For repeat angled cuts, a tile cutter's guide bar carries a swinging arm that the tile is laid against. Please design the arm.

Datum: the pivot axis, at the top of the bar's end. There the bar has a 6 mm reamed hole, 7 mm deep, and an M6 clamping stud 25 mm from it, square to the arm when the arm is at 0°. The arm must turn from 0 to at least 45° and stop dead at 0. The bar leaves a clear circle of 49 mm radius round the pivot, and just outside it has a reading mark, 158° round from the arm's 0° direction. The metal round the pivot hole has a radius of 6.3 mm.

The tile's bed lies 10 mm below the datum, and tiles are 6 to 14 mm thick. Someone may press a tile against the far end with 50 N. Wet grit; 20,000 a year.

Die-casting in A380 gives plate, tile face, pivot pin and scale in one piece, so the arm needs no loose parts of its own.

A 4 mm plate lies on the bar. From it a wall drops 9 mm, to 1 mm above the bed, so even the thinnest tile meets it. The face is about 236 mm long and 10 mm to the side of the pivot, which clears the metal round the hole. A second wall behind it makes the long part a channel, stiff against a push at the end, with 3 mm walls that cast evenly.

The pivot pin is cast with 0.3 mm of stock and milled to 5.96 mm, leaving 0.04 mm of play. The clamping stud passes through a curved slot of 25 mm radius, whose ends stop the arm at 0 and 60°.

The plate's rim stays within 47.5 mm of the pivot. It carries ticks every 5°, longer every 15°, that pass the bar's mark.

The model, in CadQuery:

```python
"""Angle arm."""

import math
import cadquery as cq

DRAFT = 1.5  # degrees, on die castings
CORE_DRAFT = 2.5
TICK_DEPTH = 0.3
SLOT_W = 6.6
SWING_R = 49
EYE_R = 6.3
CLAMP_R = 25
ARM_RANGE = 60
ARM_T = 4
ARM_DROP = 9
ARM_EDGE = -10
ARM_BACK = 6
ARM_HEEL = [(-19, 4), (-7, ARM_EDGE)]
ARM_TIP = [(229, ARM_EDGE), (237, -6), (217, ARM_BACK)]
ARM_PLATE = [(60, ARM_BACK), (31, 14), (24, 28), (-1, 42), (-26, 33), (-42, 22), (-46, 12), (-18, 12)]
ARM_WALL, ARM_CHANNEL = 3, 45
ARM_PIN_D = 5.96
ARM_PIN_L = 6
INDEX_ANGLE, DIAL_STEP, DIAL_R, DIAL_LONG_R, DIAL_TICK_W = 158, 5, 37, 33, 0.5  # ticks on the plate's rim, read against a mark on the bar


def outline(*corners):
    """A polygon; a corner (x, y, r) is rounded."""
    points = [c[:2] for c in corners]
    shape = cq.Sketch().polygon([*points, points[0]])
    for x, y, r in (c for c in corners if len(c) > 2):
        shape = shape.reset().vertices(cq.selectors.NearestToPointSelector((x, y, 0))).fillet(r)
    return shape.reset()


def slope(depth, angle=DRAFT):
    return depth * math.tan(math.radians(angle))


def arc_slot():
    """The drafted clamp slot, widest at the top of the plate."""
    short = math.degrees((SLOT_W - 6) / 2 / CLAMP_R)  # so that the slot's ends meet the M6 stud at exactly 0 and ARM_RANGE
    sweep = ARM_RANGE - 2 * short
    low = SLOT_W / 2
    high = low + slope(ARM_T, CORE_DRAFT)
    middle = (
        cq.Workplane("XZ")
        .polyline([(CLAMP_R - low, 0), (CLAMP_R + low, 0), (CLAMP_R + high, ARM_T), (CLAMP_R - high, ARM_T)])
        .close()
        .revolve(sweep, (0, 0, 0), (0, 1, 0))
    )
    end = (
        cq.Workplane("XZ")
        .polyline([(0, 0), (low, 0), (high, ARM_T), (0, ARM_T)])
        .close()
        .revolve(180, (0, 0, 0), (0, 1, 0))
    )
    return (
        middle
        .union(end.mirror("XZ").translate((CLAMP_R, 0, 0)))
        .union(end.translate((CLAMP_R, 0, 0)).rotate((0, 0, 0), (0, 0, 1), sweep))
        .rotate((0, 0, 0), (0, 0, 1), 90 - ARM_RANGE + short)
    )


def angle_arm_casting():
    inner = ARM_EDGE + ARM_WALL
    (hx, hy), (kx, ky) = ARM_HEEL
    plate = [(x, y, 2) for x, y in (*ARM_HEEL, *ARM_TIP, *ARM_PLATE)]
    wall = [(hx, hy), *plate[1:5], (ARM_CHANNEL, ARM_BACK), (ARM_CHANNEL, inner + ARM_WALL, 2), (3 * EYE_R, inner + ARM_WALL, 4), (1.5 * EYE_R, inner, 4),
            (kx + 1, inner, 1), (hx + 4, hy)]

    arm = cq.Workplane("XY").placeSketch(outline(*plate)).extrude(ARM_T, taper=DRAFT)
    arm = arm.union(cq.Workplane("XY").placeSketch(outline(*wall)).extrude(-ARM_DROP, taper=DRAFT))  # the face that the tile meets

    (tip, _), (end, _) = ARM_TIP[1:]
    start, back = ARM_CHANNEL + ARM_WALL, ARM_BACK - ARM_WALL
    channel = (
        cq.Workplane("XY", origin=(0, 0, -ARM_DROP))
        .placeSketch(outline((start, inner, 2), (tip - 4, inner, 2), (end - 1, back, 2), (start, back, 2)))
        .extrude(ARM_DROP, taper=CORE_DRAFT)
        .faces(">Z").edges().fillet(1)
    )
    arm = arm.cut(channel).cut(arc_slot())

    for angle in range(0, ARM_RANGE + 1, DIAL_STEP):  # every third tick is long
        tick = (
            cq.Workplane("XY")
            .box(SWING_R, DIAL_TICK_W, 2 * TICK_DEPTH, centered=(False, True, True))
            .translate((DIAL_R if angle % (3 * DIAL_STEP) else DIAL_LONG_R, 0, ARM_T))
            .rotate((0, 0, 0), (0, 0, 1), INDEX_ANGLE - angle)
        )
        arm = arm.cut(tick)
    return arm


pin = cq.Workplane("XY").circle(ARM_PIN_D / 2).extrude(-ARM_PIN_L)  # the milled pin

result = angle_arm_casting().union(pin)
```
